Design the link between a treatment chair's leg-rest frame and its knee hinge, one for each side.

- Hinge pin: 16 mm, pressed into this part; the part swings with the leg rest through 80°.
- The pin turns in two bushes in the seat's rail, outboard of this part. The middle between them lies 20.5 mm from this part's outer face.
- Frame member: 30 × 30 mm tube, corner radius 4, starting 25 mm from the knee axis. Its middle lies 5 mm above the axis with the leg rest level. This part is fixed to its outer side for good.
- The seat cushion's board lies 20 mm above the axis and ends 6 mm behind it.
- Load at the pin: 2,450 N, mostly along the tube.

Indoor use, 400 a year.

Since the pin stands square to the tube's side, a flat plate joins them. I laser-cut it from 6 mm S355. The pin's pressure is only 2,450 / (16 × 6) = 26 MPa, but the bushes pull 20.5 + 3 = 23.5 mm beside the plate's middle. If the plate alone took that 2,450 × 23.5 = 57,600 Nmm, it would bend to 57,600 / (31 × 6² / 6) = 310 MPa where the tube begins. With 13 MPa from the pull itself that makes 323, just under the steel's 355. The two bushes hold the pin straight and take most of it, but the plate must not be thinner: its thickness is there for this bending as well as to grip the pressed pin.

Round the axis the plate has a radius of 18 mm. That leaves a 10 mm ring about the hole and still turns 3 mm clear of the seat's board in every position. From there it tapers to 22 mm at its far end, just the flat part of the tube's side between its corner radii. The upper edge keeps to that flat from 30 mm on, which gives a straight fillet weld. It reaches 100 mm from the axis and overlaps the tube by 75, for long welds that keep the hinge from twisting off.

The model shows the hole finished; the laser cuts it at 15 mm. It is reamed to 16 after welding, in line with the one opposite. The plate has no bends, so turned over it serves the other side.

The model, in CadQuery:

```python
"""Knee plate."""

import math
import cadquery as cq

LINK_TUBE = (40, 30, 2)
FRAME_TUBE = (30, 30, 2)
PLATE = 6
PIVOT_HOLE, PIVOT_R = 16, 22
SEAT_TOP = LINK_TUBE[0] / 2
LEG_Z = SEAT_TOP - FRAME_TUBE[1] / 2


def tangent_point(corner, r, side):
    """Where the tangent from a corner touches a circle round the origin: side 1 is anticlockwise of the corner, -1 clockwise."""
    x, y = corner
    angle = math.atan2(y, x) + side * math.acos(r / math.hypot(x, y))
    return (r * math.cos(angle), r * math.sin(angle))


r = PIVOT_R - 4
bottom = (100, LEG_Z - 11)
top = (30, LEG_Z + 11)

result = (
    cq.Workplane("XY")
    .moveTo(*tangent_point(bottom, r, -1))
    .lineTo(*bottom)
    .lineTo(100, LEG_Z + 11)
    .lineTo(*top)
    .lineTo(*tangent_point(top, r, 1))
    .threePointArc((-r, 0), tangent_point(bottom, r, -1))
    .close()
    .moveTo(0, 0)
    .circle(PIVOT_HOLE / 2)
    .extrude(PLATE)
)
```
